This fixed beam, 468 mm long, carries the slider of a dust-sealed actuator under 145 N m of static roll; 1,500 are needed a year. In millimetres from its base and centre plane, it holds two hardened tracks, 8 high and 3.5 thick, centred 11.5 up with faces at ±20.9, and lets the moving parts and end spigots pass: ±20.6 wide from 4.5 to 30 up, lower corners cut by 2.5, and ±15.9 wide above that, up to the strip; from 37.2 up the slider spreads out over the beam's sides, which must stay below it. A 41 wide dust strip lies 36 up on magnetic tapes 3 × 1.5 at ±18.8; M4 base screws, reached with the strip on, stand at ±29, at 23, 55.5 and then every 65 from the plain end; both end pieces use 3 mm dowels at ±24, 22 up, and M3 screws at ±28.5, 18.5 up, with a lower pair at ±22.7, 3.8 up (plain end) or ±27.5, 8 up (motor end).

One section serves the whole length, and 1,500 beams use 700 m of it a year, so I extrude it in 6063-T6 and anodise it. The channel is 42.4 mm wide over a 4 mm floor. Its mouth, 32.6 mm wide, lets the tracks in from above.

An extrusion can't hold a press fit, so the track seats are milled, 7.97 mm high for the 8 mm strips. The base is milled too.

Above 24 mm the beam narrows from 65 to a 50 mm neck. The base screws stand on the shoulders beside it, in 7.5 mm counterbores that clear the neck by 0.25 mm, so a key reaches them from above with the strip in place. The counterbores break out at the beam's side. The strip lies between ledges 41.6 mm apart. The tape slots are 1.7 mm deep, which keeps the tapes 0.2 mm below it. A small groove runs along each side of the neck.

CAD program (CadQuery, mm):

```python
"""Body."""

import math
import cadquery as cq

PITCH = {2: 0.4, 2.5: 0.45, 3: 0.5, 4: 0.7}  # ISO metric coarse
CLEARANCE = {2: 2.2, 2.5: 2.9, 3: 3.4, 4: 4.3}
BODY_L, BODY_W, BODY_H = 468, 65, 36.5
NECK_W, SHOULDER_Z, SHOULDER_R, ROOT_R, LEDGE_R = 50, 24, 2, 2.6, 1
FOOT_W, FOOT_Z, FOOT_STEP = 63.4, 6.5, 0.5
GROOVE_X, GROOVE_Z, GROOVE_D, GROOVE_MOUTH = 23.2, 33.5, 3, 2  # sensor groove
SEAT_W, SEAT_Z = 41.6, 36  # the strip's seat between the ledges
CHANNEL_W, FLOOR_Z, CEILING_Z, MOUTH_W, CHANNEL_CORNER = 42.4, 4, 31, 32.6, 2.8
TAPE_X = 18.8
TAPE_SLOT_W = 3.3
TAPE_SLOT_DEPTH = 1.7
MOUNT_X, MOUNT_FIRST, MOUNT_PITCH, MOUNT_COUNT = 29, 23, 65, 7
MOUNT_BORE, MOUNT_BORE_Z, MOUNT_OPENING = 7.5, 20.5, 5  # for ISO 4762 M4; each counterbore opens to the side
MOUNT_YS = [MOUNT_FIRST] + [MOUNT_FIRST + (k + 0.5) * MOUNT_PITCH for k in range(MOUNT_COUNT)]
END_THREAD = 8
DOWEL_D = 3
DOWEL_DEPTH = 6
DOWEL_PRESS = 0.03
ROW_X = 20.5
ROW_Z = 11.5
RACE_GAP = 0.4
RACE_T, RACE_H = 3.5, 8
RACE_PRESS = 0.03  # each raceway is ground first, then pressed home in a milled square seat, not ground in a dovetail


def pairs(*points):
    """Each point and its mirror image in x."""
    return [(side * x, v) for x, v in points for side in (1, -1)]


PLATE_SCREWS = pairs((28.5, 18.5), (22.7, 3.8))
HOUSING_SCREWS = pairs((28.5, 18.5), (27.5, 8))
DOWELS = pairs((24, 22))
MOUNT_HOLES = pairs(*[(MOUNT_X, y) for y in MOUNT_YS])


def facing_end(y):
    """A section plane at y that looks toward the end plate; its sketches are in (x, z)."""
    return cq.Workplane("XZ", origin=(0, y, 0))


def facing_motor(y):
    """A section plane at y that looks toward the motor; its sketches are in (-x, z)."""
    return cq.Workplane(cq.Plane((0, y, 0), (-1, 0, 0), (0, 1, 0)))


def symmetric(half):
    """The corners of the +x half, from the bottom up, completed by their mirror image."""
    return half + [(-c[0], *c[1:]) for c in reversed(half)]


def profile_bar(corners):
    """A bar of the body's length from corners (x, z) or (x, z, radius)."""
    bar = facing_end(0).polyline([c[:2] for c in corners]).close().extrude(-BODY_L)
    for x, z, radius in (c for c in corners if len(c) == 3):
        bar = bar.edges(cq.selectors.NearestToPointSelector((x, BODY_L / 2, z))).fillet(radius)
    return bar


def turned(profile):
    """A solid of revolution about z from (diameter, z) points."""
    return (
        cq.Workplane("XZ")
        .polyline([(d / 2, z) for d, z in profile])
        .close()
        .revolve(360, (0, 0, 0), (0, 1, 0))
        .val()
    )


def point_of(d):
    """The length of a 118 degree drill's point."""
    return d / 2 / math.tan(math.radians(59))


def pilot_depth(size, depth):
    return depth + 1.5 * PITCH[size] + 0.05


def tapped(size, depth):
    """A blind thread with its tapping hole."""
    core, floor = size - PITCH[size], -pilot_depth(size, depth)
    return turned([(0, 0), (0, floor - point_of(core)), (core, floor), (core, -depth), (size, -depth), (size, 0)])


def reamed(d, depth):
    """A blind dowel hole, reamed from 0.2 under the dowel."""
    core, floor = DOWEL_D - 0.2, -depth - 0.5
    return turned([(0, 0), (0, floor - point_of(core)), (core, floor), (core, -depth), (d, -depth), (d, -0.3), (d + 0.6, 0)])


# the shouldered outline, with the foot standing back
body = profile_bar(symmetric([
    (FOOT_W / 2, 0), (BODY_W / 2 - FOOT_STEP, FOOT_Z), (BODY_W / 2, FOOT_Z),
    (BODY_W / 2, SHOULDER_Z, SHOULDER_R), (NECK_W / 2, SHOULDER_Z, ROOT_R), (NECK_W / 2, BODY_H, LEDGE_R),
]))

channel = [(CHANNEL_W / 2 - CHANNEL_CORNER, FLOOR_Z, 1), (CHANNEL_W / 2, FLOOR_Z + CHANNEL_CORNER, 1),
           (CHANNEL_W / 2, CEILING_Z, 2), (MOUTH_W / 2, CEILING_Z, 1), (MOUTH_W / 2, SEAT_Z),
           (SEAT_W / 2, SEAT_Z), (SEAT_W / 2, BODY_H + 1)]
body = body.cut(profile_bar(symmetric(channel)))

# tape slots
body = body.cut(
    facing_end(0).pushPoints(pairs((TAPE_X, SEAT_Z))).rect(TAPE_SLOT_W, 2 * TAPE_SLOT_DEPTH).extrude(-BODY_L)
)

# sensor grooves and their mouths
body = body.cut(facing_end(0).pushPoints(pairs((GROOVE_X, GROOVE_Z))).circle(GROOVE_D / 2).extrude(-BODY_L))
body = body.cut(
    facing_end(0)
    .pushPoints(pairs((NECK_W / 2, GROOVE_Z)))
    .rect(NECK_W - 2 * GROOVE_X, GROOVE_MOUTH)
    .extrude(-BODY_L)
)

# raceway seats
seat_depth = RACE_GAP + RACE_T
body = body.cut(
    facing_end(0)
    .pushPoints(pairs((ROW_X + seat_depth / 2, ROW_Z)))
    .rect(seat_depth, RACE_H - RACE_PRESS)
    .extrude(-BODY_L)
)

# mounting holes, open to the sides
body = (
    body.copyWorkplane(cq.Workplane("XY", origin=(0, 0, BODY_H)))
    .pushPoints(MOUNT_HOLES)
    .cboreHole(CLEARANCE[4], MOUNT_BORE, BODY_H - MOUNT_BORE_Z)
)
body = body.cut(
    cq.Workplane("XY", origin=(0, 0, MOUNT_BORE_Z))
    .pushPoints(pairs(*[(BODY_W / 2, y) for y in MOUNT_YS]))
    .rect(BODY_W - 2 * MOUNT_X, MOUNT_OPENING)
    .extrude(SHOULDER_Z - MOUNT_BORE_Z)
)

# threads and dowel holes in both ends
thread = tapped(3, END_THREAD)
dowel_hole = reamed(DOWEL_D - DOWEL_PRESS, DOWEL_DEPTH)
for face, screws in ((facing_end(0), PLATE_SCREWS), (facing_motor(BODY_L), HOUSING_SCREWS)):
    body = body.cut(face.pushPoints(screws).eachpoint(lambda loc: thread.moved(loc), True))
    body = body.cut(face.pushPoints(DOWELS).eachpoint(lambda loc: dowel_hole.moved(loc), True))

result = body
```
